This part is the backbone of a tiny aircraft servo; 100,000 are needed a year. Its outer walls span Z = 3.5 to 11.5 mm above the servo's bottom, within 19.4 × 8 mm. X runs from the lead's end, on the centreline.

It must carry:
- a 6 × 9 mm motor at X = 15.84, front face at Z = 10.1, with a 2 mm pinion hub passing upward;
- a 6 × 2.5 mm potentiometer at X = 4, front at Z = 10.55, with a flat 2.7 mm from its axis and a 0.98 mm shaft;
- 0.78 mm gear pins at X = 8.22 and 12.44, whose lowest gears start at Z = 11.3;
- a gear on the potentiometer's shaft, starting at Z = 12.3.

The first pin's lowest wheel has a 3.3 mm radius and is 0.75 mm thick. That pin takes up to 23 N sideways near Z = 16.2. The top cover holds the tips of both pins, the first from Z = 17.5 to 18.6.

Both covers have 1 mm pegs, 1 mm in from the sides. A board's top lies at Z = 3.4. A lead of three 0.9 mm cores leaves at X = 0 over a floor at Z = 0.5, through a 2.8 mm notch, and must be gripped. Gears should show through.

One moulding locates the foot of every axis, so the gear centres depend less on a joint. Unfilled, tinted PA6 fills thin walls and lets the gears show. Motor and potentiometer seats open downward and the deck upward, so with 0.5° of draft the mould needs no slides.

The deck is 0.6 mm thick. Bosses below it let the first pin sit 1.66 mm deep, because that pin carries the 23 N. Their holes are 0.02 mm under the pins.

The motor stops on a ledge, and four ribs centre it. The potentiometer's seat has 0.2 mm of play: its shaft centres it in the 1 mm bore, and the flat only stops it turning. A 2.2 mm boss carries the gear on that shaft and is cut back to clear the neighbouring wheel by 0.1 mm.

Corner sockets of 0.98 mm grip the covers' pegs. A tongue reaches down to Z = 1.2, leaving 0.7 mm for the 0.9 mm lead.

CAD program (CadQuery, mm):

```python
"""Middle case."""

from math import cos, radians, sin, sqrt, tan
import cadquery as cq

LENGTH = 19.4
WIDTH = 8
WALL, CORNER_R, DRAFT = 0.5, 0.9, 0.5
LOWER_SEAM, UPPER_SEAM = 3.5, 11.5
PEG_D = 1
PEG_INSET = 1
SEAT_RIB_D, END_RIB_Z, END_RIB_ANGLE, INNER_RIB_ANGLE = 0.8, 6.8, 25, 135  # two pairs of ribs centre the motor
PLAY = 0.02
PRESS = 0.02
FLOAT, LEAD_IN = 0.04, 0.1  # end float at each thrust face, and the chamfer at each mouth
MOTOR_SEAT_PLAY, POT_SEAT_PLAY = 0.08, 0.2  # on the diameter, for the bought units' scatter and for glue
DECK_TOP, DECK_T, PINION_HOLE, MOTOR_LEDGE_W, SEAT_Z, SOCKET_WEB_Z = 11.15, 0.6, 2.4, 0.8, 8, 7.8
BAY_R = 3.4
BAY_END = 0.7
INSIDE_R = 1.2
FLOOR_R = 0.15
DECK_FOOT = DECK_TOP - DECK_T


class Teeth:
    def __init__(self, count, module, shift, tip, foot):
        self.count = count
        self.module = module
        self.shift = shift
        self.tip = tip
        self.foot = foot


def mesh(counts, module, shift, tips, feet):
    return Teeth(counts[0], module, shift, tips[0], feet[0]), Teeth(counts[1], module, -shift, tips[1], feet[1])


CENTRE_PLAY = 0.02
MOTOR_PINION, WHEEL_1 = mesh((9, 36), 0.15, 0.35, (1.25, 0.95), (0.65, 0.95))
PINION_1, WHEEL_2 = mesh((14, 42), 0.15, 0.25, (1.3, 1), (0.7, 1.05))
PINION_4, OUTPUT_WHEEL = mesh((8, 20), 0.3, 0.2, (1.15, 0.85), (0.45, 0.8))
FACE_2 = 0.75
DECK_GAP, LAYER_GAP, TIP_GAP = 0.15, 0.25, 0.1  # overlapping wheels stay apart with all end float and tilt taken up


def tip_radius(teeth):
    return teeth.module * (teeth.count / 2 + teeth.tip)


def centres(pinion, wheel):
    return pinion.module * (pinion.count + wheel.count) / 2 + CENTRE_PLAY


OUTPUT_X = 4
PIN_A_X = OUTPUT_X + centres(PINION_4, OUTPUT_WHEEL)
PIN_B_X = PIN_A_X + centres(PINION_1, WHEEL_2)
MOTOR_X = PIN_B_X + centres(MOTOR_PINION, WHEEL_1)
LEVEL_1 = DECK_TOP + DECK_GAP  # under wheel 2 and pinion 1
LEVEL_2 = LEVEL_1 + FACE_2 + LAYER_GAP  # under wheels 1 and 3
THRUST_D = 1.7
SHAFT_BOSS_D = 2.2
SHAFT_BOSS_TOP = LEVEL_2 - FLOAT
PIN_BORE = 0.8
SHAFT_BORE = 1
PIN_D = PIN_BORE - PLAY
PIN_A_FOOT = 9.6
PIN_B_FOOT = 10.4
PIN_BOSS_D = 1.9
SOCKET_FLOOR = 0.3
MOTOR_D = 6
MOTOR_FACE = 10.1
POT_D = 6
POT_FLAT = 2.7
POT_FACE = DECK_FOOT
BOARD_X = 7.2
BOARD_RIB_D = 0.9
LEAD_D = 0.9
TONGUE_SLIP, LEAD_SQUEEZE = 0.1, 0.2
TONGUE_TIP = WALL + LEAD_D - LEAD_SQUEEZE
NOTCH_W = 3 * LEAD_D + 0.1
SLOPE = tan(radians(DRAFT))
PEGS = [(x, y) for x in (PEG_INSET, LENGTH - PEG_INSET) for y in (PEG_INSET - WIDTH / 2, WIDTH / 2 - PEG_INSET)]
DECK_HOLES = [(OUTPUT_X, SHAFT_BORE), (MOTOR_X, PINION_HOLE)]


def polar(radius, angle):
    return radius * cos(radians(angle)), radius * sin(radians(angle))


def rounded_block(z, start, end, width, radius, height):
    """A rounded block from the plane z whose walls lean in by the draft; a negative height goes down."""
    outline = cq.Sketch().rect(end - start, width).vertices().fillet(radius)
    return (
        cq.Workplane("XY", origin=((start + end) / 2, 0, z))
        .placeSketch(outline)
        .extrude(height, taper=DRAFT)
    )


def room_block(z, radius, start, end, height):
    return rounded_block(z, start, end, WIDTH - 2 * WALL, radius, height)


def cylinder(x, z, diameter, height, taper=0):
    return cq.Workplane("XY", origin=(x, 0, z)).circle(diameter / 2).extrude(height, taper=taper)


def flatted(x, z, diameter, flat, corner_r):
    """The outline of a circle with a flat on its +X side."""
    radius = diameter / 2
    corner_x = flat - corner_r
    corner_y = sqrt((radius - corner_r) ** 2 - corner_x**2)
    scale = radius / (radius - corner_r)
    return (
        cq.Workplane("XY", origin=(x, 0, z))
        .moveTo(flat, -corner_y)
        .lineTo(flat, corner_y)
        .tangentArcPoint((scale * corner_x, scale * corner_y), relative=False)
        .threePointArc((-radius, 0), (scale * corner_x, -scale * corner_y))
        .tangentArcPoint((flat, -corner_y), relative=False)
        .close()
    )


def bore(diameter, depth):
    """A hole with a lead-in at its mouth, which is z = 0; a negative depth goes down."""
    radius, inward = diameter / 2, 1 if depth > 0 else -1
    return (
        cq.Workplane("XZ")
        .polyline([(0, 0), (radius + LEAD_IN, 0), (radius, inward * LEAD_IN), (radius, depth), (0, depth)])
        .close()
        .revolve(360, (0, 0, 0), (0, 1, 0))
    )


def motor_seat_ribs(foot, angle):
    """A pair that stands a little into the can's room, with a lead-in at its foot."""
    return (
        cq.Workplane("XY", origin=(MOTOR_X, 0, foot))
        .pushPoints([polar((MOTOR_D - PRESS + SEAT_RIB_D) / 2, side * angle) for side in (-1, 1)])
        .circle(SEAT_RIB_D / 2)
        .extrude(MOTOR_FACE - foot)
        .edges("<Z")
        .chamfer(2 * LEAD_IN)
    )


def middle_case_room():
    """The bay, and over it the seats of potentiometer and motor with a well between them"""
    pot_play, motor_r = POT_SEAT_PLAY / 2, (MOTOR_D + MOTOR_SEAT_PLAY) / 2 + (MOTOR_FACE - LOWER_SEAM) * SLOPE
    well_start = OUTPUT_X + POT_FLAT + pot_play + WALL
    room = room_block(LOWER_SEAM, BAY_R, BAY_END, LENGTH - BAY_END, SEAT_Z - LOWER_SEAM)
    # A half-round rib on each side wall
    for side in (-1, 1):
        rib = cylinder(BOARD_X, LOWER_SEAM, BOARD_RIB_D, SEAT_Z - LOWER_SEAM, taper=-DRAFT)
        room = room.cut(rib.translate((0, side * (WIDTH / 2 - WALL), 0)))
    room = (
        room.union(room_block(LOWER_SEAM, INSIDE_R, well_start, MOTOR_X - motor_r - WALL, DECK_FOOT - LOWER_SEAM))
        .union(cylinder(MOTOR_X, LOWER_SEAM, 2 * motor_r, MOTOR_FACE - LOWER_SEAM, taper=DRAFT))
        .union(cylinder(MOTOR_X, MOTOR_FACE, MOTOR_D - 2 * MOTOR_LEDGE_W, DECK_FOOT - MOTOR_FACE, taper=DRAFT))
    )
    # The potentiometer is centred by its shaft alone: its seat is wide, and only the flat keys it
    diameter, flat = POT_D + POT_SEAT_PLAY, POT_FLAT + pot_play
    seat = flatted(OUTPUT_X, SEAT_Z, diameter, flat, INSIDE_R).extrude(POT_FACE - SEAT_Z)
    mouth = flatted(OUTPUT_X, SEAT_Z, diameter + 2 * LEAD_IN, flat + LEAD_IN, INSIDE_R + LEAD_IN).extrude(
        LEAD_IN, taper=45
    )
    return room.union(seat).union(mouth)


case = (
    rounded_block(LOWER_SEAM, 0, LENGTH, WIDTH, CORNER_R, UPPER_SEAM - LOWER_SEAM)
    .cut(middle_case_room())
    .union(motor_seat_ribs(END_RIB_Z, END_RIB_ANGLE))
    .union(motor_seat_ribs(SEAT_Z, INNER_RIB_ANGLE))
)

# Tongue that squeezes the lead against the bottom cover
tongue = cq.Workplane("XY", origin=(0, 0, TONGUE_TIP)).box(
    BAY_END, NOTCH_W - 2 * TONGUE_SLIP, LOWER_SEAM - TONGUE_TIP, centered=(False, True, False)
)
case = case.union(tongue)

# The deck lies sunk inside the rim
sink = room_block(UPPER_SEAM, BAY_R, PEG_INSET, LENGTH - PEG_INSET, DECK_TOP - UPPER_SEAM)
case = case.cut(sink.faces("<Z").edges().fillet(FLOOR_R))

# Boss round the potentiometer's shaft, which carries gear 3 and is cut back for wheel 2
shaft_boss = cylinder(OUTPUT_X, DECK_TOP, SHAFT_BOSS_D, SHAFT_BOSS_TOP - DECK_TOP).cut(
    cylinder(PIN_A_X, DECK_TOP, 2 * (tip_radius(WHEEL_2) + TIP_GAP), SHAFT_BOSS_TOP - DECK_TOP)
)
case = case.union(shaft_boss)

# Openings for that shaft and the motor's pinion
for x, diameter in DECK_HOLES:
    case = case.cut(bore(diameter, SHAFT_BOSS_TOP - DECK_FOOT).translate((x, 0, DECK_FOOT)))

# Thrust faces under gears 2 and 1, and the bosses into which their pins are pressed
for x, foot in ((PIN_A_X, PIN_A_FOOT), (PIN_B_X, PIN_B_FOOT)):
    case = (
        case.union(cylinder(x, foot - SOCKET_FLOOR, PIN_BOSS_D, DECK_TOP - foot + SOCKET_FLOOR))
        .union(cylinder(x, LEVEL_1 - FLOAT - DECK_GAP, THRUST_D, DECK_GAP))
        .cut(bore(PIN_D - PRESS, foot - LEVEL_1 + FLOAT).translate((x, 0, LEVEL_1 - FLOAT)))
    )

# Sockets for the pegs of both covers
for seam, floor in ((UPPER_SEAM, SOCKET_WEB_Z + WALL / 2), (LOWER_SEAM, SOCKET_WEB_Z - WALL / 2)):
    for x, y in PEGS:
        case = case.cut(bore(PEG_D - PRESS, floor - seam).translate((x, y, seam)))

result = case
```
